A belt drives the alternator on our petrol-electric mower, and the alternator comes with a bare shaft pointing down. Design its pulley, 400 a year.

Datum is the shaft's 25 mm shoulder, measured downward. The shaft is 17 mm across for 19 mm, then threaded M12. A 5 × 5 × 14 mm key, 2 mm proud, is centred at 10 mm. A hardened washer of 35 × 5 mm and a nut close the stack.

The belt is an XPZ, and its middle runs 12 mm below the shoulder. The driving pulley has a 90 mm datum diameter and turns at 3,000 rpm; the alternator wants about 4,290 rpm and takes 4.2 N m. The pulley sits under a cover, but damp and dust still reach it.

The speeds fix the datum diameter at 90 × 3,000 / 4,290 = 63 mm. With 2 mm of groove above it, the rim is 67 mm across.

The rim is 16 mm wide, with a groove of 8.5 mm datum width at 34°, and leaves about 3 mm of wall on each side at the top. Its middle must lie 12 mm from the shoulder, so a 36 mm boss adds 4 mm on that side. The total of 20 mm is 1 mm more than the shaft's seat, and the nut therefore clamps the pulley instead of bottoming on the shaft.

The groove's angle follows from the small diameter. An SPZ groove, which the XPZ belt runs in, has 34° within 1° on pulleys of up to 80 mm datum diameter. At 36° it would be 2° too open, and the belt would bear unevenly on its flanks and wear early.

In C45 the short key is no worry: 4.2 N m at 8.5 mm is 494 N, on 2 × 9 mm of flank, or 27 MPa.

Boss, groove and bore are turned in one chucking, so the belt runs true, and the piece is parted off the bar. The other face is then turned, the keyway broached and the whole zinc-plated.

CAD program (build123d, mm):

```python
"""Generator pulley. z = 0 is the face at the washer, and z runs up to the shaft's shoulder at z = 20."""

from math import radians, tan
from build123d import *

CHAMFER = 0.5
DRIVEN_DATUM_D = 63
PULLEY_W = 16
GROOVE_DATUM_W, GROOVE_ABOVE, GROOVE_BELOW, GROOVE_ANGLE = 8.5, 2, 9, 34  # SPZ, for a datum diameter of up to 80
PULLEY_L = 20
PULLEY_BOSS_D = 36
PULLEY_BORE = 17
PULLEY_KEY = 5
SUB = Mode.SUBTRACT


def outline(points, plane=Plane.XY):
    """A polygon; a third number rounds that corner."""
    turn = sum(a[0] * b[1] - a[1] * b[0] for a, b in zip(points, [*points[1:], points[0]]))
    with BuildSketch(plane) as sketch:
        Polygon(*[p[:2] for p in (points if turn > 0 else points[::-1])], align=None)
        for p in points:
            if len(p) > 2 and p[2]:
                fillet(sketch.vertices().sort_by_distance((p[0], p[1], 0))[0], p[2])
    return sketch.sketch


def block(x, y, z, r=0, edge=0, mode=Mode.ADD):
    """A box between the given limits, its upright corners rounded by r and its top and bottom edges by edge."""
    with BuildPart() as part:
        with Locations((sum(x) / 2, sum(y) / 2, sum(z) / 2)):
            Box(abs(x[1] - x[0]), abs(y[1] - y[0]), abs(z[1] - z[0]))
        if r:
            fillet(part.edges().filter_by(Axis.Z), r)
        if edge:
            fillet(part.edges().group_by(Axis.Z)[0] + part.edges().group_by(Axis.Z)[-1], edge)
    add(part.part, mode=mode)


def turned(points, mode=Mode.ADD):
    """Revolves (radius, z) points about z."""
    revolve(outline(points, Plane.XZ), Axis.Z, mode=mode)


KEYS = {5: (5, 3, 2.3), 6: (6, 3.5, 2.8), 8: (7, 4, 3.3)}


def keyway(d, width, length):
    """The broached keyway of a hub, toward +x."""
    block((0, d / 2 + KEYS[width][2]), (-width / 2, width / 2), (0, length), mode=SUB)


def groove_half(datum_d, r):
    """Half the width of a V-groove at the radius r."""
    return GROOVE_DATUM_W / 2 + (r - datum_d / 2) * tan(radians(GROOVE_ANGLE / 2))


def v_groove(datum_d, z):
    """(radius, z) corners of a V-groove, rising in z."""
    rim, root = datum_d / 2 + GROOVE_ABOVE, datum_d / 2 - GROOVE_BELOW
    return [(r, z + side * groove_half(datum_d, r)) for r, side in ((rim, -1), (root, -1), (root, 1), (rim, 1))]


bore, boss, rim, c = PULLEY_BORE / 2, PULLEY_BOSS_D / 2, DRIVEN_DATUM_D / 2 + GROOVE_ABOVE, CHAMFER
with BuildPart() as pulley:
    turned([(bore + c, 0), (rim - c, 0), (rim, c), *v_groove(DRIVEN_DATUM_D, PULLEY_W / 2), (rim, PULLEY_W - c), (rim - c, PULLEY_W), (boss, PULLEY_W, 0.8),
            (boss, PULLEY_L - c), (boss - c, PULLEY_L), (bore + c, PULLEY_L), (bore, PULLEY_L - c), (bore, c)])
    keyway(PULLEY_BORE, PULLEY_KEY, PULLEY_L)

result = pulley.part
```
